Two pinions each drive a pair of racks, one pair higher than the other above a 3 mm tray, and this part stands behind a rack opposite the mesh so that the teeth cannot push it away. Measured from the pinion's axis, the rack's smooth back runs at 17 mm and the tray has a tapped M3 hole at 22.1 mm; the low rack lies 15 to 23 mm above the tray and the high one 26 to 34 mm, with a fixed deck at 38 mm. The rack moves at 30 mm/s with up to 30 N on 20° teeth, dry and indoors, and 600 guides a year should serve both heights.

The teeth push the rack back with 30 x tan 20° = 11 N. A plain round post is enough for that, and it can be screwed down at any angle. I turn it from acetal rod, which slides on steel without grease.

At 10 mm diameter its flank stands 5 mm from the hole, so the rack has 0.1 mm of play when the post is centred on its screw. The 3.4 mm bore lets it shift 0.2 mm either way on the M3 thread, which could leave 0.3 mm of play or press the rack by 0.1 mm. So the post is set against a 0.1 mm feeler on the rack's back while its screw is tightened. A height of 35 mm covers the high rack and stays 3 mm under the deck, so one part serves both levels.

With the push at 30 mm height, the bored section sees 11 x 30/97 = 3.4 MPa. An M3 x 30 cap screw goes down the 3.4 mm bore. Its head sits in a 6 mm counterbore, 8 mm deep, which leaves 3 mm of screw for the tray's thread and keeps the head below the top. Both ends have 0.5 mm chamfers.

The model, in CadQuery:

```python
"""Rack guide."""

import cadquery as cq

GUIDE_D = 10
GUIDE_H = 35


def make_rack_guide():
    """Backs a rack opposite the mesh."""
    r = GUIDE_D / 2
    return (
        cq.Workplane("XZ")
        .polyline(
            [
                (1.7, 0),
                (r - 0.5, 0),
                (r, 0.5),
                (r, GUIDE_H - 0.5),
                (r - 0.5, GUIDE_H),
                (3, GUIDE_H),
                (3, GUIDE_H - 8),
                (1.7, GUIDE_H - 8),
            ]
        )
        .close()
        .revolve(360, (0, 0, 0), (0, 1, 0))
    )


result = make_rack_guide()
```
